In a truck's drive, this gear takes power from a motor pinion to an upright 20 mm shaft with a 6 mm key, at a reduction of 3.8. The pinion has 20 teeth of module 1.5, runs at up to 2950 rpm with 9.5 Nm at peak, and stands 72 mm from the shaft. Heights count from the spacer on which the gear rests: the pinion's teeth reach from −1 to 18 mm, the next bearing's inner ring begins at 20, and oil stands at 5; the case leaves a radius of 61 mm, and 200 gears are needed a year.

A ratio of 3.8 to a 20-tooth pinion means 76 teeth, and the centres agree: 1.5 × 96/2 = 72 mm. The tip radius is 58.5 mm, 2.5 clear of the case.

Peak tooth force is 9.5 Nm/15 mm = 633 N. With a face 16 mm wide, the root sees about 633/(16 × 1.5 × 0.43) = 61 MPa. At this speed wear matters more, so the gear is 16MnCr5, hobbed, case hardened and ground. The pinion overlaps the face at both ends, so small errors in height don't shorten the contact.

A 28 mm boss stands 4 mm above the teeth and reaches the bearing, which holds the gear in height without a separate ring. Five 20 mm holes take out 0.2 kg and leave 12 mm of rim under the teeth. The bore is broached for the key.

The model, in build123d:

```python
"""Spur wheel."""

from math import acos, cos, degrees, pi, radians, sin, tan
from build123d import *

def polar(length, angle, start=(0, 0)):
    """The point that lies so far from start, at that angle."""
    return start[0] + length * cos(radians(angle)), start[1] + length * sin(radians(angle))


def circle_of(count, radius, first=0):
    return [polar(radius, first + k * 360 / count) for k in range(count)]


HEIGHT = 2000
SIDES = (1, -1)  # a tooth's two flanks, the anticlockwise one first
KEY_PLAY = 0.04
SPUR_M = 1.5
SPUR_TEETH = 76
BACKLASH = 0.05  # of the module
SPUR_Z = 232
SPUR_W = 16
CASE_TOP = 252
MOTOR_L = 180
KEY = {14: (5, 5, 3), 20: (6, 6, 3.5), 30: (8, 7, 4)}  # DIN 6885 by shaft: width, height, depth in the shaft
CUT = Mode.SUBTRACT
STANDING = (Align.CENTER, Align.CENTER, Align.MIN)


def facing(edges, on):
    face = Face(Wire(edges))
    return on * (face if face.normal_at().Z > 0 else -face)


def outline(*corners, on=Plane.XY):
    """A face through corners (x, y). A third number rounds that corner; a negative one chamfers it."""
    points, edges, ends = [Vector(c[0], c[1]) for c in corners], [], []
    for k, (p, corner) in enumerate(zip(points, corners)):
        size = corner[2] if len(corner) > 2 else 0
        a, b = (points[k - 1] - p).normalized(), (points[(k + 1) % len(points)] - p).normalized()
        half = radians(a.get_angle(b)) / 2
        run = size / tan(half) if size > 0 else -size
        ends.append((p + a * run, p + b * run))
        if size > 0:
            edges.append(Edge.make_three_point_arc(ends[k][0], p + (a + b).normalized() * (size / sin(half) - size), ends[k][1]))
        elif size < 0:
            edges.append(Edge.make_line(*ends[k]))
    edges += [Edge.make_line(a[1], b[0]) for a, b in zip(ends, ends[1:] + ends[:1]) if (a[1] - b[0]).length > 1e-6]
    return facing(edges, on)


def oblong(x0, x1, y0, y1, radius=0, on=Plane.XY):
    return outline((x0, y0, radius), (x1, y0, radius), (x1, y1, radius), (x0, y1, radius), on=on)


def drill(points, d, on=Plane.XY, depth=None):
    """Holes from a plane down to a depth, or right through both ways."""
    with Locations(on), Locations(*[p[:2] for p in points]):
        Cylinder(d / 2, depth or 2 * HEIGHT, align=(Align.CENTER, Align.CENTER, Align.MAX if depth else Align.CENTER), mode=CUT)


def studs(points, d, height, on=Plane.XY):
    with Locations(on), Locations(*points):
        Cylinder(d / 2, height, align=STANDING)


def half_tooth(pitch_radius, thickness, radius):
    """Half the angle that an involute tooth of 20 degrees takes up at a radius."""
    slant = acos(min(pitch_radius * cos(radians(20)) / radius, 1))
    return degrees(thickness / 2 / pitch_radius + tan(radians(20)) - radians(20) - tan(slant) + slant)


def spur_teeth(module, teeth, on):
    """A spur gear with a tooth on +x, thinned for backlash."""
    pitch = module * teeth / 2
    root, tip, thickness = pitch - 1.25 * module, pitch + module, module * (pi / 2 - BACKLASH)
    start = max(root, pitch * cos(radians(20)))
    radii = [start + (tip - start) * f for f in (0, 0.1, 0.35, 0.65, 1)]
    foot, top, step, edges = half_tooth(pitch, thickness, root), half_tooth(pitch, thickness, tip), 360 / teeth, []
    for middle in (k * step for k in range(teeth)):
        for way in SIDES:
            edges.append(Edge.make_spline([polar(r, middle + way * half_tooth(pitch, thickness, r)) for r in radii]))
            if start > root:
                edges.append(Edge.make_line(polar(root, middle + way * foot), polar(start, middle + way * foot)))
        edges.append(Edge.make_three_point_arc(*[polar(tip, middle + a) for a in (-top, 0, top)]))
        edges.append(Edge.make_three_point_arc(*[polar(root, middle + a) for a in (foot, step / 2, step - foot)]))
    return facing(edges, on)


def keyway_top(d):
    return d / 2 + KEY[d][1] - KEY[d][2] + 0.3


def keyed_bore(d):
    drill([(0, 0)], d)
    extrude(oblong(0, keyway_top(d), -(KEY[d][0] + KEY_PLAY) / 2, (KEY[d][0] + KEY_PLAY) / 2), MOTOR_L, both=True, mode=CUT)


SPUR_HOLES, SPUR_HOLE_D = circle_of(5, 33, 36), 20

with BuildPart() as wheel:
    extrude(spur_teeth(SPUR_M, SPUR_TEETH, Plane.XY), SPUR_W)
    studs([(0, 0)], 28, CASE_TOP - SPUR_Z)
    drill(SPUR_HOLES, SPUR_HOLE_D)
    keyed_bore(20)

result = wheel.part
```
